The long plastic cover of a robot's forearm rests on the forearm's edge, but its nose needs holding down. Make a support for that. Measure x from the elbow's axis and z from the deck.

Two M4 screws come down through the cover at (354, ±21); the cover's underside is there at z = 82. The deck has M4 threads at (310, ±52) and is open between them. An idler's plate reaches x = 303, and a nut's pedestal begins at x = 321.5. The idler is already in place when this part is lowered from above; its rim is Ø80 round x = 266, from z = 5 to 12. At x = 375 the tool shaft goes up and down, and its Ø46 collar may drop past the cover's underside.

The inside of the cover is 120 mm wide. Expect 50 N of upward pull. It rides on a fast arm, so keep it light. 600 a year.

Only some 18 mm is free between idler plate and pedestal, so a thin upright sheet suits: 5052-H32, 2 mm, laser cut and bent into a Z.

The foot runs back from the web, from x = 304, and is 115 mm wide to reach both deck threads. It is cut out to Ø84 round the idler's axis, so it can be lowered past the Ø80 rim. The web stands at x = 318 to 320, 1.5 mm short of the pedestal's edge. It narrows upward and is cut out in the middle for weight.

The top flange runs forward at z = 82, with holes for two M4 clinch nuts, because the screws are driven blind from above. A round notch, Ø48, lets the Ø46 collar sink through.

The nuts sit close to the edges: from a hole's centre it is 5.7 mm to the notch and 6 mm to the flange's side, where an M4 clinch nut usually asks for 6.9 mm. Pressed in freely, they would bulge the edges and might later spin under the screws. Even a notch of the collar's own Ø46 would leave only 6.7 mm, so the nuts are pressed in with the flange in a steel fixture, which fits closely against notch and sides and keeps these edges from bulging.

The pull bends the web's two legs with 50 N × 35 mm = 1.75 N m. Each is about 13 mm wide, so the stress is near 100 MPa, about half the sheet's yield.

CAD program (CadQuery, mm):

```python
"""Nose stand. A bent leg on the forearm's deck, which reaches under the cover's nose. x runs from the elbow's axis, and the deck lies at z = 323"""

import math
import cadquery as cq

OUTER = 375
SHEET, BEND_R = 2, 2  # panels and stands
METRIC = {  # pitch, tap drill, clearance hole, cap head across, key
    3: (0.5, 2.5, 3.4, 5.5, 2.5), 4: (0.7, 3.3, 4.5, 7, 3), 5: (0.8, 4.2, 5.5, 8.5, 4), 6: (1, 5, 6.6, 10, 5), 8: (1.25, 6.8, 9, 13, 6)}
CLINCH_HOLE = 5.4
DECK = 323
RAIL_Y = 52
COVER_WALL = 3
TURRET_DECK = 408
NOSE_SCREWS, NOSE_FOOT_SCREWS = [(OUTER - 21, y) for y in (-21, 21)], [(310, y) for y in (-RAIL_Y, RAIL_Y)]  # down through the cover into the top flange, and through the foot into the deck
NOSE_STAND = dict(heel=304, web=318, toe=361, foot_half=57.5, top_half=27, notch=48, relief=84, top=TURRET_DECK - COVER_WALL)  # the tool shaft's collar passes the notch
GT_5M = dict(form="GT3 5MGT", pitch=5, land=0.57, back=1.3, depth=2, root=1.45, flank=10, tip=0.5)
ROLL_BELT = dict(**GT_5M, teeth=80, small=18, large=52, wide=20, z=286.5)  # this belt sets the idler's distance from the tool shaft


def pitch_radius(belt, teeth):
    return teeth * belt["pitch"] / (2 * math.pi)


def belt_span(belt):
    """The distance between a belt's axes, and the slant of its runs."""
    r1, r2 = pitch_radius(belt, belt["small"]), pitch_radius(belt, belt["large"])
    length = belt["teeth"] * belt["pitch"]
    span = length / 2
    for _ in range(40):
        slant = math.asin((r2 - r1) / span)
        span = (length - r1 * (math.pi - 2 * slant) - r2 * (math.pi + 2 * slant)) / (2 * math.cos(slant))
    return span, slant


IDLER_X = OUTER - belt_span(ROLL_BELT)[0]


def sink(places, z, d, depth):
    """Flat-bottomed holes, down from the height z."""
    return cq.Workplane("XY", origin=(0, 0, z)).pushPoints(places).circle(d / 2).extrude(-depth)


s = NOSE_STAND
heel, web, toe, top = s["heel"], s["web"], s["toe"], s["top"]
foot, head = s["foot_half"], s["top_half"]
rear, front = web - BEND_R, web + SHEET + BEND_R
low, high = DECK + SHEET + BEND_R, top - SHEET - BEND_R  # the web between its bends

# the bent sheet from the side: foot, web and top flange
sheet = (
    cq.Workplane("XZ")
    .moveTo(heel, DECK)
    .lineTo(rear, DECK)
    .tangentArcPoint((BEND_R + SHEET, BEND_R + SHEET))
    .lineTo(web + SHEET, high)
    .tangentArcPoint((BEND_R, BEND_R))
    .lineTo(toe, top - SHEET)
    .lineTo(toe, top)
    .lineTo(front, top)
    .tangentArcPoint((-BEND_R - SHEET, -BEND_R - SHEET))
    .lineTo(web, low)
    .tangentArcPoint((-BEND_R, -BEND_R))
    .lineTo(heel, DECK + SHEET)
    .close()
    .extrude(foot, both=True)
)

# its outline from the front, with x across the arm and y up
outline = (
    cq.Workplane("YZ", origin=(heel, 0, 0))
    .polyline([(-foot, DECK), (foot, DECK), (foot, low), (head, high), (head, top), (-head, top), (-head, high), (-foot, low)])
    .close()
    .extrude(toe - heel)
)

# the window in the web
e = 14
window = (
    cq.Workplane("YZ", origin=(web, 0, 0))
    .polyline([(1.3 * e - foot, low + e), (foot - 1.3 * e, low + e), (head - 0.6 * e, high - e), (0.6 * e - head, high - e)])
    .close()
    .extrude(SHEET)
    .edges("|X")
    .fillet(8)
)

stand = (
    sheet.intersect(outline)
    .cut(window)
    .cut(sink(NOSE_FOOT_SCREWS, DECK + SHEET, METRIC[4][2], SHEET))
    .cut(sink([(IDLER_X, 0)], DECK + SHEET, s["relief"], SHEET))
    .cut(sink(NOSE_SCREWS, top, CLINCH_HOLE, SHEET))  # a fixture holds notch and sides while the nuts are pressed in
    .cut(sink([(OUTER, 0)], top, s["notch"], SHEET))
)

result = stand
```
